Each corner post of a wheeled robot frame is a mild steel tube, 100 x 100 mm with 4 mm walls and 8 mm outer corners. This part closes its top end for good and carries one corner of the sheet roof. An M10 x 16 button-head screw comes down through the 2 mm roof on the post's axis, and its thread must line up with three others on a 1,320 mm square. The roof's underside has to lie 15 to 25 mm above the tube's end, and nothing may stand out past the tube's sides. The load is about 90 N of roof, plus the screw's tightening, in a dusty and sometimes splashed hall. We need 800 a year.

A thick plate does both jobs: it shuts the tube and holds the thread. It is laser-cut from S235, which welds to the post.

At 96 mm square it leaves a 2 mm ledge along each side of the tube, where a fillet weld can lie without standing out. The corners are rounded to 10 mm.

The thickness is 20 mm, in the middle of the allowed height. The screw has 16 - 2 = 14 mm of length in the plate, 1.4 times its diameter. The M10 thread runs right through, so the tap has no blind bottom to hit.

Welding pulls the posts a little out of place. A tap follows whatever hole it finds, so the plate is laser-cut without one. I drill the hole at 8.5 mm and tap it M10 only afterwards, both from one jig that carries all four positions of the roof's square. The thread is masked when the frame is powder-coated.

CAD program (build123d, mm):

```python
"""Post cap."""

from math import radians, tan
from build123d import *

POST = 100
POST_CAP_T = 20                                         # tapped for the roof after welding
DRILL_POINT = 140


def half_section(*points):
    """The half section (r, z) of a round piece."""
    with BuildSketch(Plane.XZ) as section:
        Polygon(*points, align=None)
    return section.sketch


def rounded(length, width, r, plane):
    with BuildSketch(plane) as shape:
        RectangleRounded(length, width, r)
    return shape.sketch


def top(z):
    return Plane.XY.offset(z)


def bore(mouths, d, depth, lead=0, point=False):
    """Holes into the piece being built, with a lead-in chamfer and a drill's point if asked for."""
    r, tip = d / 2, point * d / 2 / tan(radians(DRILL_POINT / 2))
    mouth = [(r + lead, 0), (r, -lead)] if lead else [(r, 0)]
    tool = Solid.revolve(half_section((0, 0), *mouth, (r, -depth), (0, -depth - tip)).face(), 360, Axis.Z)
    add([m.location * tool for m in mouths], mode=Mode.SUBTRACT)


with BuildPart() as cap:
    extrude(rounded(POST - 4, POST - 4, 10, Plane.XY), POST_CAP_T)
    bore([top(POST_CAP_T)], 10, POST_CAP_T)

result = cap.part
```
